This toothed wheel drives the rubber track of a 515 kg robot through mud and grit, at 100 rpm and with up to 250 N m either way, and should give between 3.3 and 3.6 km/h. The track's pitch is 72 mm on its middle line; its round steel core bars are 20 mm across, with centres 9 mm inside that line, and between them the belt has pockets 48 mm long, 26 mm wide and 9.5 mm deep from its inner face, which lies 6 mm inside the middle line. The wheel sits on a hub with a 54.95 mm pilot and six M8 threads on a 74 mm circle, dealers replace it when worn, and the yearly need is 300.

Eight teeth at 72 mm pitch and 100 rpm give 3.46 km/h; seven or nine would miss the range. The bars' centres then run on a radius of 82.7 mm, where 250 N m become 3.0 kN.

If one bar takes it all on a 12 mm wide flank, the contact pressure comes near 1,000 MPa. Soft steel would wear fast at that, so the plate is 42CrMo4, hardened to 45 HRC. A flat plate can be laser-cut with its whole tooth form. Only the screw holes are drilled, and the 55 mm bore is ground after hardening.

Each gap has a seat of 10.1 mm radius and 3 mm of play along the pitch line, so that a bar swings in and out clear of the flanks. The flanks open at 20 degrees up to 9 mm above the bar's centre, and are bevelled above that. The tips reach a radius of 94.7 mm, which leaves 0.5 mm to the bottom of the belt's pockets.

CAD program (FreeCAD, mm):

```python
"""Sprocket. A gap, the seat of one core bar, lies on +x. A bar has to lift 12 mm to leave the driving flank, above which the tip is bevelled."""

import math
import FreeCAD as App
import Part
from FreeCAD import Vector

CLEAR = {3: 3.4, 4: 4.5, 5: 5.5, 6: 6.6, 8: 9, 10: 11, 12: 13.5}  # ISO 273 medium
TRACK_PITCH = 72
BELT_T = 12
CORE_D = 20
CORE_INSET = 3
TEETH = 8
PITCH_R = TEETH * TRACK_PITCH / (2 * math.pi)
SPROCKET_T, SPROCKET_BORE, SPROCKET_SCREWS, SPROCKET_CIRCLE = 12, 55, 6, 74
TOOTH_H, FLANK_H, FLANK_ANGLE = 12, 9, 20  # heights over the centre of a seated core bar
GAP_PLAY = 3  # along the pitch line, so that a core bar swings in and out clear of the flanks


def polar(radius, degrees):
    return radius * math.cos(math.radians(degrees)), radius * math.sin(math.radians(degrees))


def bolt_circle(diameter, count, start=0.5):
    return [polar(diameter / 2, (k + start) * 360 / count) for k in range(count)]


seat_r, root = CORE_D / 2 + 0.1, PITCH_R - BELT_T / 2 - CORE_INSET
x, y = polar(seat_r, 90 + FLANK_ANGLE)
knee = y + (FLANK_H - x) * math.tan(math.radians(FLANK_ANGLE))
flank = [(u, v + GAP_PLAY / 2) for u, v in ((x, y), (FLANK_H, knee), (TOOTH_H + 1, knee + TOOTH_H + 1 - FLANK_H))]

# one gap: a rounded seat that runs tangentially into the flanks
mid_x, mid_y = polar(seat_r, 135 + FLANK_ANGLE / 2)
seat = [(-seat_r, GAP_PLAY / 2), (mid_x, mid_y + GAP_PLAY / 2), flank[0]]
upper = [Vector(root + u, v, 0) for u, v in seat]
lower = [Vector(root + u, -v, 0) for u, v in seat]
sides = [Vector(root + u, -v, 0) for u, v in flank] + [Vector(root + u, v, 0) for u, v in reversed(flank)]
outline = Part.Wire(
    [Part.Arc(*lower).toShape()]
    + Part.makePolygon(sides).Edges
    + [Part.Arc(*reversed(upper)).toShape(), Part.LineSegment(upper[0], lower[0]).toShape()]
)
gap = Part.Face(outline).extrude(Vector(0, 0, SPROCKET_T))

cuts = [gap.rotated(Vector(0, 0, 0), Vector(0, 0, 1), k * 360 / TEETH) for k in range(TEETH)]
cuts.append(Part.makeCylinder(SPROCKET_BORE / 2, SPROCKET_T))
for px, py in bolt_circle(SPROCKET_CIRCLE, SPROCKET_SCREWS):
    cuts.append(Part.makeCylinder(CLEAR[8] / 2, SPROCKET_T, Vector(px, py, 0)))

result = Part.makeCylinder(root + TOOTH_H, SPROCKET_T).cut(cuts)
Part.show(result)
```
